Measured forward from a servo motor's rear housing face, with angles counter-clockwise from the right as seen from behind, this shield holds a 35 x 11 mm bearing at 7.5 to 18.5 mm (bevelled circlip in front; behind, the shaft's own circlip, 22 mm across its eyes, is put on through the shield and turns with the shaft), a brake with a 42 mm pilot bore at 22.5 mm (three M4, 50 circle, at 30, 150 and 270 degrees) and a 37 mm encoder at 0.5 mm (three M3, 30 circle, same angles). It centres in the housing's 74 mm bore, over four M3 threads on an 80 circle 57.5 degrees from level, and centres the cover, stopping it 2.5 mm behind the face. It also takes sockets in cut-outs of 10 x 5 (radius 26.5, 210 degrees) and 7.4 x 4.4 (25.6, 334), a lead duct 14.9 wide, 1.7 off centre clockwise, reaching in to 31.2 at 150 degrees, and an M4 earth screw (28, 300); it bears 142 N radially, 290 N rearward and 7 Nm, 10,000 a year.

Shaft, brake and encoder all take their position from this piece. It is die-cast in A380, and register, bearing seat and brake pilot are turned in one chucking, so they share an axis.

The bearing seat is 34.98 mm, tight on the outer ring. Its shoulder lies behind, where the 290 N pushes, and a groove with a 15-degree flank lets the circlip wedge the ring against it. The web is only 3 mm thick, with six ribs of 2.5 mm between hub and rim. Three bosses carry the brake screws straight back through the web.

The collar, 2.5 mm thick, rests on the housing's end by its rim and four ears; its back is the cover's stop and its 75.6 mm outside the cover's pilot. The notch for the duct is open at the rim, because the duct is already in the housing when the two come together.

CAD program (CadQuery, mm):

```python
"""Rear shield.

Z runs rearward from the motor's mounting face, so the housing's rear face lies at Z = 180.5 (HOUSING_END).
Seen from behind, X points right and Y up. The guard is the lead duct.
"""

import math
import cadquery as cq

LEAD_IN = 0.5
DRAFT = 1
CORE_DRAFT = 3
CAST_R = 0.8
FLANGE_DRAFT = 1.5
REGISTER_PLAY = 0.03
RIB_T = 2.5
HOUSING_END = 180.5
M4_CLEAR, M3_CLEAR = 4.5, 3.4
EAR_PCD, EAR_ANGLE = 80, 57.5
STATOR_D = 74
REAR_BEARING = (15, 35, 11, 21.4)
REAR_BEARING_Z = 162
REAR_BEARING_END = REAR_BEARING_Z + REAR_BEARING[2]
REAR_SEAT_D = REAR_BEARING[1] - 0.02
BORE_CLIP, BORE_GROOVE, CLIP_BEVEL = (36.4, 1.5), (37.4, 1.6), 15  # the bevelled ring wedges in its groove, and clamps the outer ring to its shoulder
BRAKE_BACK = 158
BRAKE_PILOT_D, BRAKE_PILOT_H = 42, 2
BRAKE_PCD = 50
BRAKE_ANGLES = (30, 150, 270)
GUARD_ANGLE = 150
GUARD_RIB = 1.3
LANE_PITCH = 3.4
WEB_Z, WEB_BACK = 177, 180
RIM_Z, RIM_BORE = 174, 69
EAR_R = 2.9
EAR_T = 2.5
EAR_BACK = HOUSING_END + EAR_T
SHIELD_COLLAR_D, SHIELD_BORE, SHIELD_RELIEF = 75.6, 23, (30, 1)
SHIELD_HUB_D, SHIELD_BOSS_D, SHIELD_RIBS, SHIELD_RIB_H = 43.5, 8, 6, 2.5
NOTCH_FLOOR, NOTCH_PLAY = 30.6, 0.7  # open at the rim, for the guard
WINDOW, WINDOW_R, WINDOW_AT, WINDOW_ANGLE = (10, 5), 0.8, 26.5, 210
BRAKE_WINDOW_SIZE = (7.4, 4.4)
BRAKE_WINDOW_AT = 25.6
BRAKE_WINDOW_ANGLE = 334
EARTH_R, EARTH_ANGLE, EARTH_BOSS_END = 28, 300, 172.5
ENCODER_D = 37
ENCODER_PILOT_H = 1.5
ENCODER_PCD = 30


def tan(degrees):
    return math.tan(math.radians(degrees))


def polar(radius, degrees):
    return radius * math.cos(math.radians(degrees)), radius * math.sin(math.radians(degrees))


EAR_ANGLES = (EAR_ANGLE, 180 - EAR_ANGLE, 180 + EAR_ANGLE, 360 - EAR_ANGLE)
EAR_HOLES = [polar(EAR_PCD / 2, a) for a in EAR_ANGLES]
BRAKE_HOLES = [polar(BRAKE_PCD / 2, a) for a in BRAKE_ANGLES]
ENCODER_HOLES = [polar(ENCODER_PCD / 2, a) for a in BRAKE_ANGLES]
EARTH_AT = polar(EARTH_R, EARTH_ANGLE)
LANES = {name: (k - 2) * LANE_PITCH for k, name in enumerate(("sensor", "W", "U", "V"))}
GUARD_W, GUARD_MIDDLE = len(LANES) * LANE_PITCH + GUARD_RIB, sum(LANES.values()) / len(LANES)


def level(z):
    return cq.Workplane("XY", origin=(0, 0, z))


def chamfered(corners):
    """Corners (a, b), or (a, b, chamfer), as plain points."""
    points = []
    for k, (a, b, *cut) in enumerate(corners):
        if not cut:
            points.append((a, b))
            continue
        for other in (corners[k - 1], corners[(k + 1) % len(corners)]):
            share = cut[0] / math.dist((a, b), other[:2])
            points.append((a + (other[0] - a) * share, b + (other[1] - b) * share))
    return points


def half_section(corners):
    """A profile to revolve, from corners (diameter, z) or (diameter, z, chamfer)."""
    return cq.Workplane("XZ").polyline(chamfered([(d / 2, *rest) for d, *rest in corners])).close()


def eared_circle(z, d, ear_r, corner_r):
    """The outline of a circle with the shield's four ears."""

    def at(along, across, angle):
        return polar(math.hypot(along, across), angle + math.degrees(math.atan2(across, along)))

    tip = EAR_PCD / 2
    side = ear_r + corner_r
    root = math.sqrt((d / 2 + corner_r) ** 2 - side**2)
    share = d / 2 / (d / 2 + corner_r)
    outline = level(z).moveTo(*at(root, -ear_r, EAR_ANGLES[0]))
    for angle, following in zip(EAR_ANGLES, EAR_ANGLES[1:] + EAR_ANGLES[:1]):
        outline = (
            outline.lineTo(*at(tip, -ear_r, angle))
            .tangentArcPoint(at(tip, ear_r, angle), relative=False)
            .lineTo(*at(root, ear_r, angle))
            .tangentArcPoint(at(root * share, side * share, angle), relative=False)
            .tangentArcPoint(at(root * share, -side * share, following), relative=False)
            .tangentArcPoint(at(root, -ear_r, following), relative=False)
        )
    return outline.close().val()


SHIELD_NOSE = BRAKE_BACK - BRAKE_PILOT_H
SHIELD_PILOT = [(REAR_SEAT_D, SHIELD_NOSE), (BRAKE_PILOT_D - 0.04, SHIELD_NOSE, LEAD_IN), (BRAKE_PILOT_D - 0.04, BRAKE_BACK)]
SHIELD_REGISTER = [(RIM_BORE, RIM_Z), (STATOR_D - REGISTER_PLAY, RIM_Z, LEAD_IN), (STATOR_D - REGISTER_PLAY, HOUSING_END)]
SHIELD_BEARING_BORE = [(REAR_SEAT_D, SHIELD_NOSE, LEAD_IN), (REAR_SEAT_D, REAR_BEARING_END), (SHIELD_RELIEF[0], REAR_BEARING_END),
                       (SHIELD_RELIEF[0], REAR_BEARING_END + SHIELD_RELIEF[1]), (SHIELD_BORE, REAR_BEARING_END + SHIELD_RELIEF[1]), (SHIELD_BORE, WEB_BACK)]
SHIELD_ENCODER_SEAT = [(ENCODER_D + 0.04, WEB_BACK), (ENCODER_D + 0.04, WEB_BACK + ENCODER_PILOT_H, 0.3), (BRAKE_PILOT_D, WEB_BACK + ENCODER_PILOT_H)]
SHIELD_BACK = [(BRAKE_PILOT_D + 0.4, WEB_BACK), (RIM_BORE, WEB_BACK), (RIM_BORE, HOUSING_END)]
SHIELD_FRONT = [(RIM_BORE - 0.6, WEB_Z), (SHIELD_HUB_D + 2 * (WEB_Z - BRAKE_BACK) * tan(FLANGE_DRAFT), WEB_Z), (SHIELD_HUB_D, BRAKE_BACK)]
SHIELD_SECTION = [*SHIELD_BEARING_BORE, *SHIELD_ENCODER_SEAT, *SHIELD_BACK, *SHIELD_REGISTER[::-1], *SHIELD_FRONT, *SHIELD_PILOT[:0:-1]]


def shield_body():
    """The rear shield before it is grooved and drilled."""
    shield = (
        half_section(SHIELD_SECTION)
        .revolve(360, (0, 0, 0), (0, 1, 0))
        .edges("%CIRCLE")
        .filter(lambda e: abs(e.Center().z - WEB_Z) < 0.01)
        .fillet(CAST_R)
    )

    # The collar pilots and seats the cover; its ears are screwed to the housing and clock the cover
    slope = EAR_T * tan(DRAFT)
    outlines = [
        eared_circle(HOUSING_END, SHIELD_COLLAR_D, EAR_R, 1),
        eared_circle(EAR_BACK, SHIELD_COLLAR_D - 2 * slope, EAR_R - slope, 1 + slope),
    ]
    collar = cq.Workplane(obj=cq.Solid.makeLoft(outlines, True)).cut(
        level(HOUSING_END).circle(RIM_BORE / 2).extrude(EAR_T, taper=-DRAFT)
    )
    shield = shield.union(collar)

    boss_h = WEB_Z - BRAKE_BACK + 1
    bridge = (BRAKE_PCD - BRAKE_PILOT_D) / 2 + 1
    bosses = level(BRAKE_BACK).pushPoints(BRAKE_HOLES).circle(SHIELD_BOSS_D / 2 - 0.2).extrude(boss_h, taper=-FLANGE_DRAFT)
    bridges = (
        level(BRAKE_BACK)
        .polarArray((BRAKE_PCD - bridge) / 2, BRAKE_ANGLES[0], 360, len(BRAKE_ANGLES))
        .rect(bridge, SHIELD_BOSS_D - 1.5)
        .extrude(boss_h, taper=-FLANGE_DRAFT)
    )
    ribs = (
        level(WEB_Z)
        .polarArray((SHIELD_HUB_D + RIM_BORE) / 4, 0, 360, SHIELD_RIBS)
        .rect((RIM_BORE - SHIELD_HUB_D) / 2 + 2, RIB_T)
        .extrude(-SHIELD_RIB_H)
    )
    earth_boss = (
        level(EARTH_BOSS_END)
        .pushPoints([EARTH_AT])
        .circle(SHIELD_BOSS_D / 2)
        .extrude(WEB_Z - EARTH_BOSS_END, taper=-FLANGE_DRAFT)
    )
    shield = shield.union(bosses).union(bridges).union(ribs).union(earth_boss)

    for size, at, angle in ((WINDOW, WINDOW_AT, WINDOW_ANGLE), (BRAKE_WINDOW_SIZE, BRAKE_WINDOW_AT, BRAKE_WINDOW_ANGLE)):
        window = (
            cq.Workplane("XY")
            .box(*size, 2 * (WEB_BACK - WEB_Z))
            .edges("|Z")
            .fillet(WINDOW_R)
            .translate((0, at, WEB_Z))
            .rotate((0, 0, 0), (0, 0, 1), angle - 90)
        )
        shield = shield.cut(window)

    notch = (
        cq.Workplane("XY", origin=(NOTCH_FLOOR + GUARD_W / 2, GUARD_MIDDLE, WEB_BACK))
        .placeSketch(cq.Sketch().rect(GUARD_W, GUARD_W + 2 * NOTCH_PLAY).vertices().fillet(WINDOW_R).reset())
        .extrude(WEB_BACK - RIM_Z + 1, taper=-CORE_DRAFT)
        .mirror("XY", (0, 0, WEB_BACK), union=True)
        .rotate((0, 0, 0), (0, 0, 1), GUARD_ANGLE)
    )
    return shield.cut(notch)


def bevelled(d, back):
    """The section of the bevelled ring or of its groove, out to a diameter."""
    front = REAR_BEARING_Z - BORE_CLIP[1]
    return [(0, front), (REAR_SEAT_D, front), (d, front + (d - REAR_SEAT_D) / 2 * tan(CLIP_BEVEL)), (d, front + back), (0, front + back)]


result = (
    shield_body()
    .cut(half_section(bevelled(*BORE_GROOVE)).revolve(360, (0, 0, 0), (0, 1, 0)))
    .copyWorkplane(level(EAR_BACK))
    .pushPoints(EAR_HOLES)
    .hole(M3_CLEAR, EAR_T)
    .pushPoints(BRAKE_HOLES)
    .hole(M4_CLEAR, EAR_BACK - BRAKE_BACK)
    .pushPoints(ENCODER_HOLES)
    .hole(3, EAR_BACK - REAR_BEARING_END)
    .pushPoints([EARTH_AT])
    .hole(4, EAR_BACK - EARTH_BOSS_END)
)
```
